Two 1 mm wing skins meet along the leading edge and round the left wing tip of a survey aircraft, and this piece joins them there. It starts against a sensor holder 944 mm from the aircraft's centreline.

The wing's outside, as station / chord / height above / depth below the chord plane in mm, is 944/252/20.2/10.1, 1150/222/17.8/8.9, 1185/215/17.2/8.6, 1220/200/16/8, 1250/175/13.6/6.9, 1275/138/10.2/5.3, 1292/90/6.4/3.6 and 1300/40/3/2.2. The trailing edge is straight and the section has the NACA four-digit thickness form. Rib noses at 1010, 1105 and 1183.5 stop 10.5 mm behind the leading edge.

The tip is the first thing to touch a door frame or the ground. 120 are needed a year.

A tip that curves in plan and thins at the same time has no straight stock to start from. I print it in PA12 powder, with its outside 0.1 mm inside both skins for glue. Round the tip that gap widens, to about 0.6 mm at the edge near station 1,292, so the glue there is epoxy thickened with filler.

It reaches 9 mm behind the leading edge, which leaves 1.5 mm to the rib noses at 1010 and 1105. At 1183.5 the band has begun to turn, and clears the rib's outboard corner by 0.5 mm. Round the tip the band turns with the outline, so the skins keep a glued lap there as the edge swings from facing forward to facing outboard. It ends at station 1,295.

I leave the section solid. A knock on the tip's curved front then meets a full body behind the 1 mm skins and not a thin wall. A knock square on the wing's end does not: the skins run on to station 1,300 and leave an empty pocket about 4 mm deep beyond the strip. Fill it with the thickened epoxy as the skins are closed.

The model, in FreeCAD:

```python
"""Left tip strip. Starts outboard of the pitot holder."""

import math
import FreeCAD as App
import Part
from FreeCAD import Vector

GLUE = 0.1  # bond line
UPPER = 1
LOWER = -1
SKIN = 1.0
WING_EDGE = 0.9
WING_LE, WING_TE = 135, -180
ROOT_UP, ROOT_DOWN = 25, 12.6  # 12 % section
BOOM_Y = 500
SADDLE_W = 40
JOINT_GAP = 0.2
PANEL_ROOT = BOOM_Y + SADDLE_W / 2 + JOINT_GAP
WING_TIP = [(1150, 42, WING_TE, 17.8, 8.9), (1185, 35, WING_TE, 17.2, 8.6), (1220, 20, WING_TE, 16, 8), (1250, -5, WING_TE, 13.6, 6.9),
            (1275, -42, WING_TE, 10.2, 5.3), (1292, -90, WING_TE, 6.4, 3.6), (1300, -140, WING_TE, 3, 2.2)]
NOSE_LAP, STRIP_YS = 9, (537, 916, 1295)  # strips behind the leading edge lap both skins
PITOT_Y = 930
PITOT_W = 28


def thickness(t):
    """The NACA four-digit thickness form at t of the chord, 1 at its crest."""
    return 10 * (0.2969 * math.sqrt(t) - 0.126 * t - 0.3516 * t ** 2 + 0.2843 * t ** 3 - 0.1036 * t ** 4)


def flank(le, te, height, edge, wall, t):
    """The point at t of the chord on one face of an aerofoil, or on the surface that lies wall inside it."""
    if t == 0:
        return le - wall, 0
    rise = lambda u: (height - 0.3 * edge) * thickness(u) + edge * u
    slope = (rise(t) - rise(t * 0.999)) / (0.001 * t * (le - te))
    high = rise(t) - wall * (math.hypot(1, slope) - slope * (1 - t))
    return le - wall - (le - wall - te) * t, max(high, 0.6 * rise(t)) if t < 0.25 else high


def aerofoil(row, wall=0.0, edge=WING_EDGE):
    """The section at a row."""
    station, le, te, up, down = row
    reach = 1
    while wall and sum(flank(le, te, h, edge, wall, reach)[1] for h in (up, down)) < 1.2:
        reach -= 0.002
    faces = []
    for way in (UPPER, LOWER):
        points = [flank(le, te, up if way > 0 else down, edge, wall, reach * (k / 14) ** 2) for k in range(15)]
        curve = Part.BSplineCurve()
        curve.interpolate(Points=[Vector(x, station, way * h) for x, h in points], Parameters=[float(k) for k in range(15)])
        faces.append(curve)
    end = Part.LineSegment(faces[0].EndPoint, faces[1].EndPoint)
    return Part.Wire([faces[0].toShape(), end.toShape(), faces[1].toShape()])


def between(a, b, station):
    return tuple(p + (q - p) * (station - a[0]) / (b[0] - a[0]) for p, q in zip(a, b))


def centre_row(y):
    return y, WING_LE, WING_TE, ROOT_UP, ROOT_DOWN


def panel_row(y):
    return between(centre_row(PANEL_ROOT), WING_TIP[0], y)


def foil_body(straight, tip, wall=0.0):
    """A straight taper through two rows, and a rounded tip through more; with wall, the room inside."""
    taper = Part.makeLoft([aerofoil(r, wall) for r in straight], True, True)
    rows = [(r[0] - 1.2 * wall * (r[0] - tip[0][0]) / abs(tip[-1][0] - tip[0][0]), *r[1:]) for r in tip]
    rounded = Part.makeLoft([aerofoil(r, wall) for r in rows], True, False, False, 8)
    return taper.fuse(rounded).removeSplitter()


rows = [panel_row(PITOT_Y + PITOT_W / 2), WING_TIP[0]]
tip = WING_TIP

piece = foil_body(rows, tip, SKIN + GLUE)

edge = [(le - NOSE_LAP, y) for y, le, *_ in (between(*rows, rows[0][0] - 1), rows[1])]
edge += [(le - NOSE_LAP, y - NOSE_LAP * (y - tip[0][0]) / (tip[-1][0] - tip[0][0])) for y, le, *_ in tip[1:]]
outline = edge + [(WING_TE - 5, edge[-1][1]), (WING_TE - 5, edge[0][1]), edge[0]]
behind = Part.Face(Part.makePolygon([Vector(x, y, -40) for x, y in outline])).extrude(Vector(0, 0, 80))
outboard = Part.makeBox(600, 20, 80, Vector(-300, STRIP_YS[2], -40))

result = piece.cut(behind).cut(outboard)
Part.show(result)
```
